Background: a potato ricer presses boiled potato through a loose strainer at the bottom of its cup. Design the strainer. Sizes are diameters about the cup's axis.

- It lies on the cup's floor, which has a 70 mm opening and is flat out to 77 mm. From there an inside corner of 3.2 mm radius rises to the 83.5 mm bore.
- It must stay centred without a fastening, and come out when pushed from below.
- The potato loads it with up to 920 N, spread over the bore. At the end of the stroke a flat plate, 82.2 mm across with a 5 mm edge radius, lands on it.
- Strands must be 2 to 3.5 mm thick.
- No food should pass round its edge.
- It sees hot salted food and dishwashers, and 100,000 are needed each year.

Strand size sets the holes at 2.8 mm. At 5 mm pitch, 151 of them fit inside the floor opening, with 2.2 mm of web between them and a plain border that closes on the ledge.

The load decides thickness and temper. A plate of 1.21 mm, supported at 70 mm under 0.17 MPa, sees about 175 MPa if solid. The holes leave 44% of the section, so the webs see about 400 MPa. Soft 304 would dish at 230 MPa; quarter-hard holds to 515.

Holes and webs are both more than 1.5 thicknesses wide, so one compound die can pierce and blank the disc in a stroke. A second die turns the edge up to 2.2 mm high on a 3.6 mm radius. This edge fills the cup's corner, and at 82.6 mm across it centres the disc with 0.25 mm a side, as the corner is 83.1 mm across at that height.

The model, in FreeCAD:

```python
"""Disc."""

from math import hypot, sqrt
import FreeCAD as App
import Part
from FreeCAD import Vector

DISC_T, DISC_HOLE, DISC_PITCH, DISC_FIELD = 1.21, 2.8, 5, 67.5  # fine round holes inside a plain border
DISC_FLAT, DISC_CORNER, DISC_H = 76, 3.6, 2.2  # its upturned edge fills the cup's corner and centres it
PLATE_H = 9


def dish(d, corner, inset):
    """The solid that a flat dish with an upturned edge encloses: its outside, or with an inset its inside."""
    body = Part.makeCylinder(d / 2 - inset, 2 * PLATE_H, Vector(0, 0, inset))
    bottom = [e for e in body.Edges if e.BoundBox.ZMax < PLATE_H]
    return body.makeFillet(corner - inset, bottom)


def disc_form(inset):
    return dish(DISC_FLAT + 2 * DISC_CORNER, DISC_CORNER, inset)


def disc_holes():
    n = int(DISC_FIELD / DISC_PITCH)
    grid = [((i + j % 2 / 2) * DISC_PITCH, j * DISC_PITCH * sqrt(3) / 2) for j in range(-n, n) for i in range(-n, n)]
    return [p for p in grid if hypot(*p) <= (DISC_FIELD - DISC_HOLE) / 2]


holes = [Part.makeCylinder(DISC_HOLE / 2, DISC_H, Vector(x, y, 0)) for x, y in disc_holes()]

disc = (
    disc_form(0)
    .cut(disc_form(DISC_T))
    .common(Part.makeCylinder(DISC_FLAT, DISC_H))
    .cut(holes)
)

result = disc
Part.show(result)
```
